A small quadcopter holds its height by an air-pressure sensor on its circuit board. Gusts from the propellers reach the inside of the body and would make the reading jump, so something must cover the sensor and still let slow pressure changes through.

Take the board's upper face as zero. The sensor sits on it. Straight above, two crossed ribs of the body's lid, each 4.5 mm long and 0.8 mm thick, end at 3.0 mm, with their crossing over the sensor. The cover goes into the lid first and comes down on the sensor as the lid closes. It must stay put in flight and when the lid is taken off, press only lightly, and leave nothing sticky on the sensor's port. 100,000 a year.

Open-cell foam does both jobs: it slows gusts and lets the mean pressure through. It is bought as sheet with adhesive on one side and cut on a steel-rule die.

The adhesive faces up and holds on the edges of the crossed ribs, so only the dry face touches the port, and the pad leaves with the lid.

The pad is 4.5 mm square, as wide as the ribs are long, so they back it right across. Its corners are rounded by 0.8 mm. At 4 mm free thickness in a 3.0 mm gap it is squeezed by 25%, and somewhat more over the sensor itself. It therefore stays in contact if the gap varies by a few tenths, while soft foam still presses lightly.

The part in CadQuery (millimetres):

```python
"""Barometer pad."""

import cadquery as cq

BAROMETER_PAD = (4.5, 4)
PAD_R = 0.8


def foam_pad(width, thick):
    return (
        cq.Workplane("XY")
        .rect(width, width)
        .extrude(thick)
        .edges("|Z")
        .fillet(PAD_R)
    )


result = foam_pad(*BAROMETER_PAD)
```
